At the rear of each motor shaft in a camera head, one part clamps the bearings and carries the ring of a position encoder.

Datum: the rear bearing's inner-ring face, z = 0, with z running to the shaft's end at 10.5 mm.

- The shaft's 40 mm journal runs on to z = 2. Then comes a relief, and an M40 x 1 thread from z = 4.5 to the end.
- The bearing's inner ring may be touched out to 43.4 mm.
- The encoder ring is 68 x 46 x 1.5 mm, and is glued on. Its face must lie at z = 7.4, and it must run true.
- A fixed cover with a 47 mm bore surrounds the shaft from z = 2 to 3.5, and the read head, bored 50 mm, from there to z = 6.5.
- Set with thread lock, and tighten to 15 N m from the rear.
- Two per head, 300 a year.

A thread has play, so it cannot centre an encoder. I give the nut a plain nose, bored 40.02 mm, which rides on the last 2 mm of the journal. Pilot, thread, clamping face and encoder seat are turned in one chucking, so the ring follows the journal.

The nose is 43.4 mm outside and touches only the bearing's inner ring. At 15 N m it clamps with about 15 / (0.2 x 0.040) = 1.9 kN. Behind it the body is 45.98 mm, which fits the encoder ring and passes the 47 mm bore. A 56 mm flange backs the ring at z = 8.9, so its face lands at 7.4. Nothing in the nut's shape stops it from backing off or the ring from slipping: the thread lock and the glue do that, and neither may be left out.

Four 3 mm holes on a 51 mm circle take a peg spanner; each peg carries 15 / (4 x 0.0255) = 147 N. 6061 is enough at that load and keeps the turning part light.

CAD program (build123d, mm):

```python
"""Lock nut. Its plain nose is centred on the shaft's journal, so that the encoder ring runs true. It is set to 15 N m by a spanner with four pegs 1.5 long. Here z runs the other way than in the brief: the bearing's inner-ring face is at z = -39.5, the shaft's end at z = -50."""

from math import cos, radians, sin
from build123d import *

BEARING_ID = 40
INNER_LAND = 43.4
REAR_BEARING = -39.5
SHAFT_END = -50
NUT_D = 46
NUT_FLANGE = 56
NUT_NOSE = 3
CLOSE_FIT = 0.02
SPANNER_CIRCLE = 51
SPANNER_D = 3
RING_BACK = -48.4
LEAD_IN = 0.5


def polar(r, angle):
    return r * cos(radians(angle)), r * sin(radians(angle))


def circle_of(diameter, count, start=0):
    return [polar(diameter / 2, start + k * 360 / count) for k in range(count)]


def level(points, z):
    return [(x, y, z) for x, y in points]


def at_corners(sketch, *points):
    return [sketch.vertices().sort_by_distance((x, y, 0))[0] for x, y in points]


def half_section(outline, lead_ins=(), size=LEAD_IN):
    """The sketch of a turned piece from (diameter, z) corners, chamfered at those whose index is in lead_ins."""
    points = [(d / 2, z) for d, z in outline]
    with BuildSketch() as section:
        Polygon(*points, align=None)
        if lead_ins:
            chamfer(at_corners(section, *[points[k] for k in lead_ins]), size)
    face = Plane.XZ * section.sketch.face()
    return face if face.normal_at().Y < 0 else -face


nose, pilot, seat = REAR_BEARING - NUT_NOSE, BEARING_ID + CLOSE_FIT, NUT_D - CLOSE_FIT
with BuildPart() as nut:
    outline = [(pilot, REAR_BEARING), (INNER_LAND, REAR_BEARING), (INNER_LAND, nose), (seat, nose), (seat, RING_BACK),
               (NUT_FLANGE, RING_BACK), (NUT_FLANGE, SHAFT_END), (BEARING_ID, SHAFT_END), (BEARING_ID, nose), (pilot, nose)]
    revolve(half_section(outline, (0, 3), 0.4))
    with Locations(*level(circle_of(SPANNER_CIRCLE, 4), RING_BACK)):
        Hole(SPANNER_D / 2)

result = nut.part
```
